A charger socket in a robot's side is used only now and then, and needs a lid that staff can open without tools.

Measured from the window's centre:
- the window is 108 mm square with 6 mm corners, in a plastic wall 4 mm thick;
- a flat seat lies level with the wall's inner face. It ends 30 mm below the centre, and under that edge there is 4 mm of free depth;
- the seat has two recesses, 8.8 mm wide and 3.1 mm deep, 45 mm to either side and 18 mm below the centre. Each has a magnet at its floor.

The lid must lie flush, have nothing to catch on and open by a push on its lower edge. It is wiped daily. 200 a year.

The seat already provides the hinge edge and the magnets, so the lid can be a plain plate. It is 4 mm ABS, like the wall, which brings it flush outside. Two small magnets are glued to its back and drop into the recesses, so the lid itself has no holes.

It measures 106.8 mm square with corners of 5.5 mm, which leaves 0.6 mm all round. The gap is needed for tipping. The lower edge is 23.4 mm below the seat's edge, and as it swings in, its outer corner reaches √(23.4² + 4²) = 23.7 mm, or 0.3 mm further down. With no gap it would jam.

When the lower edge touches the floor of the free space, the upper edge stands about 14 mm out, enough to grasp. A CNC router cuts it from sheet without a mould. A laser won't do: it melts the edge of ABS and gives off toxic fumes, hydrogen cyanide among them.

The part in CadQuery (millimetres):

```python
"""Service hatch."""

import cadquery as cq

GAP = 0.3
SHELL_T = 4
SERVICE_SIZE = 108

hatch = (
    cq.Workplane("XY")
    .rect(SERVICE_SIZE - 4 * GAP, SERVICE_SIZE - 4 * GAP)
    .extrude(SHELL_T)
    .edges("|Z")
    .fillet(5.5)
)

result = hatch
```
